A free-turning roller needs an axle that also ties its two supports together. The rollers belong to the mecanum wheels of an indoor robot.

- Two aluminium ears, 1.5 thick, with 2.5 holes; 33.2 over their outer faces.
- Between them is a roller with a plain brass bush at each end, bore 2.5 and 3.4 long. It has 0.4 of end play, which tightening must not take away.
- Load: 33 N across the axle, at worst all on one bush; 26 N along it.
- Beyond the ears nothing may stand more than 2.5 from the axle's centre line, or it comes too near the ground.
- It goes in from one side, with hand tools, and must not shake loose.
- Grease in the bushes, dust outside.
- 40,000 a year.

The end play must survive any assembler, so I make this a shoulder screw. Its plain shank is 33.2 mm long, exactly the distance over the ears, and a lock nut stops on the shoulder instead of squeezing them.

The shank is 2.42 mm across, an easy running fit in the 2.5 mm bushes. With 33 N on one bush, about 2.7 mm from the ear's middle, it bends with 89 N mm. Over 1.39 mm³ that is 64 MPa, little for steel.

The thread is M2, smaller than the shank, so it passes the bushes without scraping them. A relief 1.5 mm across before it lets the nut run right up to the shoulder. The head is 3.8 mm across with a 1.5 mm hexagon socket, inside the 2.5 mm limit. C10C wire is headed in two blows, the shoulder and its relief are turned, and the thread is rolled, which suits 40,000 a year, and zinc keeps off rust.

CAD program (OpenSCAD, mm):

```openscad
// Roller screw.

$fn = 96;
eps = 0.01;

ROLLER_L = 29;
BUSH_FLANGE_T = 0.4;

// roller screw
AXLE_HEAD_D = 3.8;
AXLE_HEAD_H = 2;
AXLE_KEY = 1.5;
AXLE_KEY_DEPTH = 1.2;
AXLE_THREAD = 2;
AXLE_TIP = 4.8;
AXLE_D = 2.42;
AXLE_RELIEF_D = 1.5;
AXLE_RELIEF_W = 0.4;
AXLE_LEAD = 0.2;
END_PLAY = 0.4;

EAR_GAP = ROLLER_L + 2 * BUSH_FLANGE_T + END_PLAY;
PLATE_T = 1.5;
EAR_OUT = EAR_GAP / 2 + PLATE_T;  // from a roller's middle to an ear's outer face

shoulder = -2 * EAR_OUT;

module axle_profile() {
    polygon([
        [0, shoulder - AXLE_TIP],
        [AXLE_THREAD / 2 - AXLE_LEAD, shoulder - AXLE_TIP],
        [AXLE_THREAD / 2, shoulder - AXLE_TIP + AXLE_LEAD],  // M2
        [AXLE_THREAD / 2, shoulder - AXLE_RELIEF_W],
        [AXLE_RELIEF_D / 2, shoulder - AXLE_RELIEF_W],
        [AXLE_RELIEF_D / 2, shoulder],
        [AXLE_D / 2 - AXLE_LEAD / 2, shoulder],
        [AXLE_D / 2, shoulder + AXLE_LEAD / 2],
        [AXLE_D / 2, 0],
        [AXLE_HEAD_D / 2, 0],
        [AXLE_HEAD_D / 2, AXLE_HEAD_H - AXLE_LEAD],
        [AXLE_HEAD_D / 2 - AXLE_LEAD, AXLE_HEAD_H],
        [0, AXLE_HEAD_H]
    ]);
}

module axle() {
    difference() {
        rotate_extrude() axle_profile();
        // hex key socket, sized across flats
        translate([0, 0, AXLE_HEAD_H - AXLE_KEY_DEPTH])
            cylinder(r = AXLE_KEY / 2 / cos(30), h = AXLE_KEY_DEPTH + eps, $fn = 6);
    }
}

axle();
```
